- Job: carry a bought bearing liner for the stem of a DN500 water valve, and take the stem's end thrust. One sits above the disc, one below.
- Datum: the shoulder in the iron body on which the part rests, facing away from the disc.
- Body: bore 60 mm, running 86 mm from the shoulder toward the disc. Outside the shoulder is a recess, 66 mm across at the upper place and 70 at the lower.
- Liner: 50 × 55 × 40 mm, as bought 50.15 inside and 55.1 outside, a press fit. It should sit as near the disc as possible.
- Stem: 49.95 mm, turning a quarter turn. At the lower place a bronze collar, 68 mm across, turns with it, 4.4 mm outside the shoulder; 0.4 mm of end play is wanted.
- Load: 87 kN sideways through the liner; 2 kN from the collar.
- Wet with water up to 50 °C.
- 800 a year.

The part must hold a liner under 87 kN and offer a face for a bronze collar, always wet. Aluminium bronze CuAl10 is strong and resists water. The shape is round throughout, so it is turned.

It is 90 mm long and ends level with the body's bore on the disc's side. The liner's seat, 55.05 mm across and 40 deep, is at that end, which keeps the stem's bending lever short. A step behind it stops the liner. Beyond the step the bore is 51 mm, so the stem runs clear and only the liner bears.

The outside is 60.05 mm, a press of 0.05 in the body, with a tapered lead-in. This press and the liner's own, also 0.05, close the liner's bore from 50.15 to 50.05 mm, which leaves the stem 0.1 of play. The flange is 4 mm thick, which leaves the 0.4 mm of play. At 65.5 mm across it fits both recesses. The collar bears on the ring between 51 and 65.5 mm, 1,330 mm², so 2 kN gives only 1.5 MPa.

The model, in FreeCAD:

```python
"""Stem bush. Origin: the face of its flange, which takes the stem's thrust. The liner's seat closes in as the bush is pressed.."""

import FreeCAD as App
import Part
from FreeCAD import Vector

STEM_D = 50
BUSH_D = 60
BUSH_L = 90
BUSH_PRESS = 0.05
BUSH_FLANGE = 4
LINER = (STEM_D, 55, 40)
LINER_OVERSIZE = 0.1
BOX_D = 66


def turned(points):
    """Revolves a half section of (along, radius) points."""
    corners = [Vector(radius, 0, along) for along, radius in points]
    profile = Part.Face(Part.makePolygon(corners + corners[:1]))
    return profile.revolve(Vector(0, 0, 0), Vector(0, 0, 1), 360)


r = (BUSH_D + BUSH_PRESS) / 2
flange = BOX_D / 2 - 0.25
relief = STEM_D / 2 + 0.5
fit = (LINER[1] + LINER_OVERSIZE / 2) / 2
floor = BUSH_L - LINER[2]

bush = turned([
    (0, relief),
    (0, flange),
    (BUSH_FLANGE, flange),
    (BUSH_FLANGE, r),
    (BUSH_L - 2, r),
    (BUSH_L, r - 0.6),
    (BUSH_L, fit + 0.5),
    (BUSH_L - 1.5, fit),
    (floor, fit),
    (floor, relief),
])

result = bush
Part.show(result)
```
